Two of the four rotors on a toy quadcopter turn anticlockwise, seen from above. This is their propeller. Datum: top end of the rotor shaft, sizes in mm.

- Shaft: 1.97 across. A flat, 0.6 from the axis, covers the top 3. A 1.25 cross hole lies 5.1 below the end, at right angles to the flat.
- Bearing face: 8.6 below the datum at rest. It must not be touched.
- Guard: inner face 77 from the axis at the nearest. It can be pushed inward in a bump, so leave at least 10.
- Motor cap: top 8.1 below the datum, beginning 10 from the axis.
- Lift: 0.32 N at 4,700 rpm for hovering, 0.52 N at 6,000 rpm. Drive torque up to 6.9 mN·m.
- It will hit things, and the customer changes it at home.
- 200,000 a year.

Lift for little power asks for the largest disc that fits. A radius of 65 mm leaves 12 mm to the guard.

The two blades are about 19 mm in chord near the hub and 15 near the tip. They are pitched at roughly 17° inboard and 12° at 50 mm radius, because the outer part moves faster. Sections are cambered, from 1.4 mm thick at the hub to 1.0 outboard. Their edges are rounded at 0.6 mm, as thin as the mould fills.

Polypropylene bends in a crash where a stiffer plastic would chip, and moulding forms blades and hub together.

The hub's stem ends 0.3 mm above the bearing at rest. Its bore has a flat to match the shaft's, whose shoulder stops the propeller at the right height and lines up the cross holes. One 1.2 mm screw through stem and shaft holds it.

The clockwise propeller fits the same shaft, and on this rotor it would push down instead of lifting. Without a mark the customer couldn't tell the two apart, so each blade has a raised A, for anticlockwise, on top near the hub, 3 mm high and 0.2 mm proud. Having one on both blades keeps the balance. A new propeller must have the same letter as the one it replaces, which is also that of the rotor diagonally opposite.

The clockwise propeller's designer is asked for a C of the same size in the same place. A plain mirror image of this part won't do, since it would still show an A.

The part in CadQuery (millimetres):

```python
"""Propeller CCW. z points up, and z = 0 lies 25.6 below the datum, the top end of the shaft."""

import math
import cadquery as cq

DRAFT, LEAD_IN = 1.0, 0.3
PROP_SCREW = (1.2, 5)
TOWER_TOP = 16.8
BUSH_BORE = 2
BUSH_PROUD = 0.2
FLAT_AT, FLAT_FROM = 0.6, 22.6  # from the axis, and the height of its shoulder: they clock and stop the propeller
CROSS_AT = 20.5
PROP_TOP = 28
BLADE_PLAN = [(3, -6.2), (12.5, -12.7), (65.4, -8), (63, 6.4), (8, 6.4)]  # trailing edge, tip, leading edge
BLADE_ROUND = 3
BLADE_CREST, BLADE_CAMBER, BLADE_THICK = 4.5, (0.026, 0.017), (1.4, 1.0)  # highest line; at the hub and the tip
BLADE_EDGE, BLADE_TIP = 0.6, 1  # the rounded edges, as thin as the mould fills, and the length over which the tip is rounded off
BLADE_STATIONS = [0, 2, 4, 6, 8, 10, 12, 14, 16, 19, 23, 28, 34, 40, 46, 51, 55, 58, 60, 61.2, 62.2, 63, 63.5, 63.8, 64]
STEM_D, RECESS_D, RECESS_DEEP = 5.4, 4.3, 3
STEM_FOOT = TOWER_TOP + BUSH_PROUD + 0.3  # clear of the bush
LETTER_AT, LETTER_HIGH, LETTER_STROKE, LETTER_PROUD = (14, 2), 3, 0.5, 0.2  # A for anticlockwise; the clockwise propeller is to have a C


def post(d, z0, z1, draft):
    """A boss or pin, d across at z0, that narrows toward z1."""
    r0, r1 = d / 2, d / 2 - (z1 - z0) * math.tan(math.radians(draft))
    return cq.Workplane(obj=cq.Solid.makeCone(r0, r1, z1 - z0, cq.Vector(0, 0, z0)))


def pad(x, y, z0, z1, draft=DRAFT):
    """A rib or pocket, x by y at z0, that narrows toward z1."""
    return cq.Workplane("XY").workplane(offset=z0).rect(x, y).extrude(z1 - z0, taper=draft)


def lead_in(d, z):
    """The chamfer at the mouth of a bore that runs up from z."""
    return post(d + 2 * LEAD_IN, z, z + LEAD_IN + 0.1, 45)


def curve(points):
    return cq.Edge.makeSpline(points, parameters=list(range(len(points))))


def from_hub(sizes, x):
    """Of two sizes, the first holds at the hub and the second toward the tip."""
    return sizes[1] + (sizes[0] - sizes[1]) / (1 + (x / 15) ** 2)


def blade_middle(x, y):
    """The cambered surface midway between the blade's back and its face."""
    return cq.Vector(x, y, PROP_TOP - 0.45 * from_hub(BLADE_THICK, x) - from_hub(BLADE_CAMBER, x) * (y - BLADE_CREST * math.tanh(x / 11)) ** 2)


def aerofoil(plan, x, count=14):
    """The section at x: a round nose, thickest at 40 % of the chord, and a thin, rounded trailing edge. Outboard it lies parallel to the tip."""
    tip, span = cq.Vector(*BLADE_PLAN[3]) - cq.Vector(*BLADE_PLAN[2]), BLADE_STATIONS[-1]
    middle, along = cq.Vector(x, 0, 0), cq.Vector(tip.x / tip.y * (x / span) ** 2, 1, 0)
    chord = cq.Edge.makeLine(middle - along * 20, middle + along * 20).intersect(plan)
    a, b = sorted((v.Center() for v in chord.Vertices()), key=lambda p: p.y)
    lean = math.tanh(x / 6)  # 1 where the leading edge lies toward +y
    fade = math.sqrt(1 - 0.85 * max(1 - (span - abs(x)) / BLADE_TIP, 0) ** 2)
    points = []
    for k in range(2 * count):
        turn = math.pi * (k / count - 0.5)
        u = (1 + math.cos(turn)) / 2
        belly = abs(math.sin(turn)) * (0.97 + 0.25 * lean * math.cos(turn))
        thick = BLADE_EDGE * math.sqrt(1 - math.cos(turn) ** 24) + (from_hub(BLADE_THICK, x) - BLADE_EDGE) * belly
        p = a + (b - a) * u
        points.append(blade_middle(p.x, p.y) + cq.Vector(0, 0, math.copysign(fade * thick / 2, math.sin(turn))))
    points, joints = points * 2, [4, count - 4, count + 4, 2 * count - 4, 2 * count + 4]  # between the two edges, the back and the face
    return cq.Wire.assembleEdges([curve(points[i:j + 1]) for i, j in zip(joints, joints[1:])])


def cross_pin():
    """The hole for the propeller's screw, and the seat of its head."""
    seat = PROP_SCREW[1] / 2 - 0.2
    pin = cq.Workplane("XZ").center(0, CROSS_AT).circle(0.8 * PROP_SCREW[0] / 2).extrude(3.3, both=True)
    head = cq.Workplane("XZ").workplane(offset=seat).center(0, CROSS_AT).circle(1.3).extrude(20)
    return pin.union(head)


def letter(blades):
    """An A that stands evenly proud of the blade's curved top."""
    z0, z1 = PROP_TOP - 0.7, PROP_TOP + 0.5  # it starts inside the blade
    raised = pad(1.5, LETTER_STROKE, z0, z1).translate((0, -0.6, 0))
    for way in (1, -1):
        leg = pad(LETTER_STROKE, LETTER_HIGH, z0, z1).rotate((0, 0, 0), (0, 0, 1), way * 17)
        raised = raised.union(leg.translate((way * 0.6, 0, 0)))
    return raised.translate((*LETTER_AT, 0)).intersect(cq.Workplane(obj=blades.moved(cq.Location((0, 0, LETTER_PROUD)))))


def make_propeller_ccw():
    corners = [*BLADE_PLAN, *((-x, -y) for x, y in BLADE_PLAN)]
    plan = cq.Face.makeFromWires(cq.Wire.makePolygon([cq.Vector(*p) for p in corners], close=True))
    plan = plan.fillet2D(BLADE_ROUND, plan.Vertices())
    blades = cq.Solid.makeLoft([aerofoil(plan, x) for x in [*(-x for x in BLADE_STATIONS[:0:-1]), *BLADE_STATIONS]])
    mark = letter(blades)
    bore = cq.Workplane("XY").circle(BUSH_BORE / 2).extrude(PROP_TOP)
    flat = pad(BUSH_BORE, 2, FLAT_FROM, PROP_TOP, 0).translate((0, -FLAT_AT - 1.03, 0))
    return (
        cq.Workplane(obj=blades)
        .union(mark)
        .union(mark.rotate((0, 0, 0), (0, 0, 1), 180))  # on both blades, for balance
        .union(post(STEM_D, STEM_FOOT, PROP_TOP - 0.9, -3))
        .cut(post(RECESS_D - 0.2, PROP_TOP - RECESS_DEEP, PROP_TOP + 1, -2))
        .cut(bore.cut(flat))  # with the shaft's flat
        .cut(lead_in(BUSH_BORE, STEM_FOOT))
        .cut(cross_pin())
    )


result = make_propeller_ccw()
```
